Design the skin of the middle one of three roofs on a generator canopy 1,500 mm wide. It keeps rain out, carries foam underneath, and lifts off for major repairs.

Datum: the walls' top edge, on the centre line, at the wall of a cross gutter in front. The next roof begins 1,387 mm behind, with a 2 mm foam seal between. A cap strip bridges that seam, so your outer shape must match that roof: 35 mm high at the sides, then rising to 80 mm over a width of 80 mm, then flat. In front, an end plate will be welded to your skin and hang into the gutter. Its inner face lies 3.5 mm before the datum.

The walls have flat top flanges with M8 bolts coming up from inside, 722 mm either side, at 250, 645, 985 and 1,255 mm. No bolt may show from above. Four ribs are welded in. Outdoors all year; 150 a year.

The shape is the same along the whole length, so it is one sheet with six straight bends: laser-cut 1.5 mm DC01, folded, and powder coated after the ribs are welded in. A press tool for a sheet of this size would not pay at 150 a year.

The edges turn inward under the roof as 40 mm flanges. They lie on the walls and hide the fixings. Each has four 9 mm holes, 28 mm in from the outside, over which nuts can be welded, so the bolts are turned from inside and no hole is open to the rain.

The skin is 1,388.5 mm long. It starts 3.5 mm before the datum, where the end plate laps over the gutter's wall, and stops at 1,385 mm to leave the 2 mm for the seal. The slopes at the sides shed water and stiffen the long edges. All bends have a 6 mm inside radius.

The model, in build123d:

```python
"""Middle roof."""

import math
from build123d import *

LENGTH, WIDTH = 4300, 1500
HALF = WIDTH / 2
SHEET = 1.5
LONG_BEND_R = 6
BOLT_IN = 28  # from the outer face to the bolts in the flanges
BOLT_X = HALF - BOLT_IN
POST_Y = 1790
POST_W = 250
BAY_W = 895
POST_Y0, POST_Y1 = POST_Y - POST_W / 2, POST_Y + POST_W / 2
FRONT_SEAM = POST_Y0 - BAY_W
INTAKE_SEAM = 3300
FRONT_HEADS_Y, REAR_HEADS_Y, INTAKE_HEADS_Y = (130, 660), (2900, 3170), (3450, 4150)
BAY_BOLTS = (250, BAY_W - 250)
ROOF_H, ROOF_LIP, ROOF_BEVEL, ROOF_FLANGE = 80, 35, 80, 40
ROOF_SEAM = 2
RIBS_Y = ((0, 490, 1190, POST_Y0), (*(POST_Y1 + k * 565 for k in range(3)), INTAKE_SEAM), (INTAKE_SEAM + ROOF_SEAM, 3800, LENGTH))  # of each roof
GABLE_OUT = SHEET + ROOF_SEAM  # the roofs reach so far over the gutter
OVERHANGS_Y = ((0, GABLE_OUT), (GABLE_OUT, 0), (0, 0))  # of each roof, at its front and rear
Y = Vector(0, 1, 0)
Z = Vector(0, 0, 1)
CUT = Mode.SUBTRACT
ON_BASE = (Align.CENTER, Align.CENTER, Align.MIN)
BOTH = (-1, 1)


def boss(d, starts, way, length, mode=Mode.ADD):
    """Cylinders that stand on the points."""
    with Locations(*[Plane(Vector(p), z_dir=way) for p in starts]):
        Cylinder(d / 2, length, align=ON_BASE, mode=mode)


def drill(d, starts, way, depth):
    boss(d, starts, way, depth, CUT)


def pierce(d, points, way=Z, reach=7):
    """Holes through the sheet that lies at the points."""
    drill(d, [Vector(p) - way * reach for p in points], way, 2 * reach)


def roof_outline(inset):
    """The right half of the roof's section, inset from its outer face."""
    slope = math.atan2(ROOF_H - ROOF_LIP, ROOF_BEVEL)
    return [(HALF - inset, inset), (HALF - inset, ROOF_LIP - inset * math.tan(math.pi / 4 - slope / 2)), (HALF - ROOF_BEVEL - inset * math.tan(slope / 2), ROOF_H - inset)]


def roof_section(inset):
    half = roof_outline(inset)
    with BuildSketch(mode=Mode.PRIVATE) as section:
        Polygon(*half, *[(-x, z) for x, z in reversed(half)], align=None)
        fillet(section.vertices(), LONG_BEND_R + SHEET - inset)
    return section.sketch


ROOF_BOLTS_Y = ([*FRONT_HEADS_Y, *(FRONT_SEAM + u for u in BAY_BOLTS)], [*(POST_Y1 + u for u in BAY_BOLTS), *REAR_HEADS_Y], INTAKE_HEADS_Y)


def roof_skin(k):
    start, end = RIBS_Y[k][0], RIBS_Y[k][-1]
    with BuildSketch(Plane.XZ.offset(OVERHANGS_Y[k][0])) as section:
        add(roof_section(0))
        add(roof_section(SHEET), mode=CUT)
        Rectangle(WIDTH - 2 * ROOF_FLANGE, 4 * SHEET, mode=CUT)
    extrude(section.sketch, end - start + sum(OVERHANGS_Y[k]), dir=Y)
    pierce(9, [(side * BOLT_X, y - start) for side in BOTH for y in ROOF_BOLTS_Y[k]])


with BuildPart() as part:
    roof_skin(1)

result = part.part
```
